This gear idles on the output's own sensing shaft in a small servo, passing drive across to a neighbouring axis and back. Heights in mm are taken from the deck.
- Shaft: steel, 1.1 in diameter, turning slowly and independently of the gear.
- Thrust faces: a fixed 2.25 boss at 1.10 below, the output gear's underside at 3.78 above. A push on the output passes down through this gear.
- Both mating gears are acetal, on one axis 4.8 away, with 20-degree teeth.
- Driver: 13 teeth, module 0.2, shift 0.05, tips 3.06, teeth up to 2.08. Reduction 35:13. Its own wheel ends at 0.93.
- Driven: 23 teeth, module 0.3, shift −0.05, tips 7.24, from 2.18 to 3.58. Reduction 23:9.
- The housing leaves a round space of 7.45.
- Stall torque about 16 N mm at this gear; 700 rpm running; greased.
- Quantity: 300,000 a year.

The wheel has to run in the gap between the neighbour's two wheels, 0.93 to 2.18 mm. It is 0.85 thick, at 1.13 to 1.98, which leaves 0.2 on each side. Thirty-five teeth of module 0.2 measure 7.24 mm over their tips in the 7.45 space.

The pinion's nine teeth carry 16 / 1.35 = 12 N, so they have module 0.3. Their root diameter is 2.24 mm; with a 1.12 bore the rim is 0.56, enough to fill in the mould. Root stress with one tooth at stall is an estimated 61 MPa, below acetal's yield of 65 but to be tested.

Acetal is chosen for that strength in damp air, and it is injection moulded. The gear stands 2.62 mm high with 0.06 of float, and its plain hub passes the output's push to the boss. The gate is sunk 0.3 mm into the wheel's underside.

The model, in FreeCAD:

```python
"""Gear 3, between its driver, gear 2, and the driven gear 4. Its underside is at z = 0, which lies 1.13 above the deck."""

import math
import FreeCAD as App
import Part
from FreeCAD import Vector


class Mesh:
    def __init__(self, module, pinion, wheel, centres, shift, pinion_d, wheel_d):
        self.module = module
        self.pinion = pinion
        self.wheel = wheel
        self.centres = centres
        self.shift = shift
        self.pinion_d = pinion_d
        self.wheel_d = wheel_d


LEAD_IN = 0.15
MESH_3 = Mesh(0.2, 13, 35, 4.8, 0.05, 3.06, 7.24)  # gear 2 to gear 3
MESH_4 = Mesh(0.3, 9, 23, 4.8, 0.05, 3.38, 7.24)  # gear 3 to gear 4
PRESSURE = math.radians(20)
BACKLASH = 0.02  # of each mesh
TIP_ROOM, ROOT_BLEND = 0.2, 0.3  # in modules
BORE_PLAY = 0.02
RUNNING_GAP = 0.2
BORE_LEAD_IN = 0.05
END_PLAY = 0.03  # at each of the three thrust faces of a stack
PAD_H = 0.1
HUB_H = 0.07
GEAR_2_WHEEL = 0.8
GEAR_3_WHEEL = 0.85
GEAR_4_WHEEL = 1.4
GEAR_2_Z = PAD_H + END_PLAY
GEAR_3_Z = GEAR_2_Z + GEAR_2_WHEEL + RUNNING_GAP
GEAR_4_Z = GEAR_3_Z + GEAR_3_WHEEL + RUNNING_GAP
OUTPUT_Z = GEAR_4_Z + GEAR_4_WHEEL + RUNNING_GAP
GEAR_3_H = OUTPUT_Z - END_PLAY - GEAR_3_Z
GATE_WELL_D, GATE_WELL_DEPTH = 0.9, 0.3  # keeps the gate's stub under the wheel's face
POT_SHAFT_D = 1.1


def polar(r, degrees):
    return Vector(r * math.cos(math.radians(degrees)), r * math.sin(math.radians(degrees)), 0)


def involute(angle):
    return math.tan(angle) - angle


def tangent_arc(start, end, tangent):
    """Arc from start to end that leaves start along the unit vector tangent."""
    chord = end - start
    bisector = tangent + chord * (1 / chord.Length)
    middle = start + bisector * (chord.Length / bisector.Length ** 2)
    return Part.Arc(start, middle, end)


def toothed(module, teeth, shift, tip_d, root_d):
    """Outline of an involute spur gear with blended roots and a tooth on +x."""
    base_r, tip_r, root_r = module * teeth / 2 * math.cos(PRESSURE), tip_d / 2, root_d / 2
    blend = ROOT_BLEND * module
    foot_r = max(base_r, root_r + blend)
    waist_r = (2 * foot_r + tip_r) / 3

    def half(r):
        thick = (math.pi / 2 + 2 * shift * math.tan(PRESSURE) - BACKLASH / 2 / module) / teeth
        return math.degrees(thick + involute(PRESSURE) - involute(math.acos(min(base_r / r, 1))))

    step = 360 / teeth
    toe = min(half(foot_r) + math.degrees(blend / root_r), 0.47 * step)
    edges = []
    for at in (k * step for k in range(teeth)):
        flanks, roots = [], []
        for side in (-1, 1):
            flanks.append(Part.Arc(*[polar(r, at + side * half(r)) for r in (foot_r, waist_r, tip_r)]))
            roots.append(tangent_arc(polar(foot_r, at + side * half(foot_r)), polar(root_r, at + side * toe), polar(-1, at + side * half(foot_r))))
        tip = Part.LineSegment(polar(tip_r, at - half(tip_r)), polar(tip_r, at + half(tip_r)))
        gap = Part.LineSegment(polar(root_r, at + toe), polar(root_r, at + step - toe))
        edges += [curve.toShape() for curve in (roots[0], flanks[0], tip, flanks[1], roots[1], gap)]
    return Part.Face(Part.Wire(edges))


def root_under(mesh, tip_d):
    """Root diameter of the gear that meshes with these tips."""
    return 2 * mesh.centres - tip_d - 2 * TIP_ROOM * mesh.module


def pinion_outline(mesh):
    return toothed(mesh.module, mesh.pinion, mesh.shift, mesh.pinion_d, root_under(mesh, mesh.wheel_d))


def wheel_outline(mesh):
    """The wheel takes the rest of the shift that the centre distance asks."""
    teeth = mesh.pinion + mesh.wheel
    working = math.acos(mesh.module * teeth / 2 * math.cos(PRESSURE) / mesh.centres)
    shifts = teeth * (involute(working) - involute(PRESSURE)) / (2 * math.tan(PRESSURE))
    return toothed(mesh.module, mesh.wheel, shifts - mesh.shift, mesh.wheel_d, root_under(mesh, mesh.pinion_d))


def gate_radius(mesh):
    """Where a wheel is gated: in its web, two thirds of the way to the roots."""
    return root_under(mesh, mesh.pinion_d) / 3


def eased_bore(d, depth, lead_in=LEAD_IN):
    """Cutter for a bore with a lead-in, from its mouth at z = 0 up to its floor."""
    cutter = Part.makeCylinder(d / 2, depth)
    return cutter.fuse(Part.makeCone(d / 2 + lead_in, d / 2, lead_in)).removeSplitter()


driven = MESH_3
driving = MESH_4
wheel_t = GEAR_3_WHEEL
height = GEAR_3_H
axle_d = POT_SHAFT_D

wheel = wheel_outline(driven).extrude(Vector(0, 0, wheel_t))
pinion = pinion_outline(driving).extrude(Vector(0, 0, height - HUB_H))
hub = Part.makeCylinder(root_under(driving, driving.wheel_d) / 2 - BORE_PLAY, height)
gear = wheel.fuse(pinion).removeSplitter().fuse(hub).removeSplitter()

gear = gear.cut(eased_bore(axle_d + BORE_PLAY, height, BORE_LEAD_IN))
top_bore = eased_bore(axle_d + BORE_PLAY, wheel_t, BORE_LEAD_IN)
top_bore.Placement = App.Placement(Vector(0, 0, height), App.Rotation(Vector(1, 0, 0), 180))
gear = gear.cut(top_bore)

gate_well = Part.makeCone(GATE_WELL_D / 2, (GATE_WELL_D - GATE_WELL_DEPTH) / 2, GATE_WELL_DEPTH, Vector(gate_radius(driven), 0, 0))
gear = gear.cut(gate_well)

result = gear.removeSplitter()
Part.show(result)
```
